This part passes a robot joint's torque from its gear to the next link. Distances run forward from the gear's output face, along its axis.

- Gear output: 76 mm across, twelve M4 threads on a 57 mm circle. A 0.2 mm friction shim (friction 0.4) lies on it.
- The gear's still body surrounds the output and begins 3 mm behind that face; keep clear of it.
- Next link: a 108 H7 bore with a stop shoulder at 11 mm, sixteen holes for radial M4 screws at 4 mm, and a 4 mm slot for a key pin at 2 mm, midway between two of the holes.
- A wire tube 20 mm across, on the axis, must be held true to the gear within 0.03 mm. It has 0.04 mm of play in its seat and is glued there, in a jig that holds its far end true. It ends on a 1 mm plastic collar.
- A post with a 6 mm long M3 stud stands on the forward side, 14 mm from the axis, in line with the key slot.
- Peak load is 204 N m, twisting or bending.
- 800 a year.

All the fits share one axis, so the part is turned, then drilled and tapped. The screws set the material. At 5.5 kN an M4 head presses on 22.6 mm², which is 243 MPa. That is close to yield for 6061-T6, while 7075-T6 has ample reserve.

Twelve such screws on the shim hold 12 × 5,500 × 0.4 × 0.0285 = 750 N m against 204.

The disc is a 108 mm spigot, 13 mm thick. A 76 mm recess centres it on the gear, and its rim stops 1 mm short of the still body. A ring-shaped groove on the forward side, 5 mm deep, sinks the 4 mm heads and leaves 5.8 mm of metal under them. It ends at 40 mm radius, 3 mm short of the radial holes.

The 20 mm tube seat ends in a 1 mm lip that keeps the plastic collar in. One radial hole takes the key pin.

The model, in CadQuery:

```python
"""Large output flange. Forward is -z, and the gear's output face lies at z = -3."""

import cadquery as cq

LEAD = 0.5  # lead-in chamfer of bores and spigots
PILOT_PLAY = 0.02
CLEAR = {3: 3.4, 4: 4.5, 8: 9}  # clearance holes
STUD = 6
PIN_D = 4

d = 120
spigot_d = 108
coupling_n = 16
coupling_screw = (4, 10)
coupling_z = -7
seat = 18  # depth of the reducer's seat
web = 6  # output flange and friction shim together, under the screw heads
tube_d = 20  # cable tube
out_z = 21  # seat to the output face
out_d = 76
out_pcd = 57
out_n = 12
out_screw = (4, 12)

SPIGOT = 14
KEY_Z = -5
KEY_L = 8
PIN_SINK = 1
SHIM_T = 0.2  # friction shim between reducer and output flange
BAND_T = 2
TUBE_WALL = 1
TUBE_LIP = 1

neck_r = d / 2 - BAND_T
spigot_r = (spigot_d - PILOT_PLAY) / 2
out_face = seat - out_z
tie_r = tube_d / 2 + 4


def radial_hole(diameter, r, depth, angle, z):
    """A cutter for a hole in a round wall, from radius r inward."""
    return (
        cq.Workplane("YZ", origin=(r - depth, 0, z))
        .circle(diameter / 2)
        .extrude(depth)
        .rotate((0, 0, 0), (0, 0, 1), angle)
    )


# A spigot for the next neck, centred on the reducer's output, with the seat of the cable tube
rim, pilot, tube, front, face = spigot_r, out_d / 2, tube_d / 2, -1, out_face - SHIM_T
lip = tube - TUBE_WALL
flange = (
    cq.Workplane("XZ")
    .polyline([
        (lip, -SPIGOT),
        (rim - LEAD, -SPIGOT),
        (rim, -SPIGOT + LEAD),
        (rim, front - LEAD),
        (rim - LEAD, front),
        (pilot + LEAD, front),
        (pilot, front - LEAD),
        (pilot, face),
        (tube + LEAD, face),
        (tube, face - LEAD),
        (tube, -SPIGOT + TUBE_LIP),
        (lip, -SPIGOT + TUBE_LIP),
    ])
    .close()
    .revolve(360, (0, 0, 0), (0, 1, 0))
)

# The groove in which the screw heads lie
recess_inner, recess_outer = tie_r + 3.5, spigot_d / 2 - coupling_screw[1] - 4
flange = flange.cut(
    cq.Workplane("XY", origin=(0, 0, -SPIGOT))
    .circle(recess_outer)
    .circle(recess_inner)
    .extrude(out_face - web + SPIGOT)
)

flange = flange.cut(
    cq.Workplane("XY", origin=(0, 0, -SPIGOT))
    .center(tie_r, 0)
    .circle(1.5)
    .extrude(STUD + 2.5)
)

flange = flange.cut(
    cq.Workplane("XY", origin=(0, 0, out_face - web))
    .polarArray(out_pcd / 2, 0, 360, out_n)
    .circle(CLEAR[out_screw[0]] / 2)
    .extrude(web)
)

radial_m, radial_l = coupling_screw
for k in range(coupling_n):
    angle = (k + 0.5) * 360 / coupling_n
    flange = flange.cut(radial_hole(radial_m, spigot_d / 2, radial_l + 1, angle, coupling_z))

# Key pin
flange = flange.cut(radial_hole(PIN_D, neck_r - PIN_SINK, KEY_L + 2, 0, KEY_Z))

result = flange
```
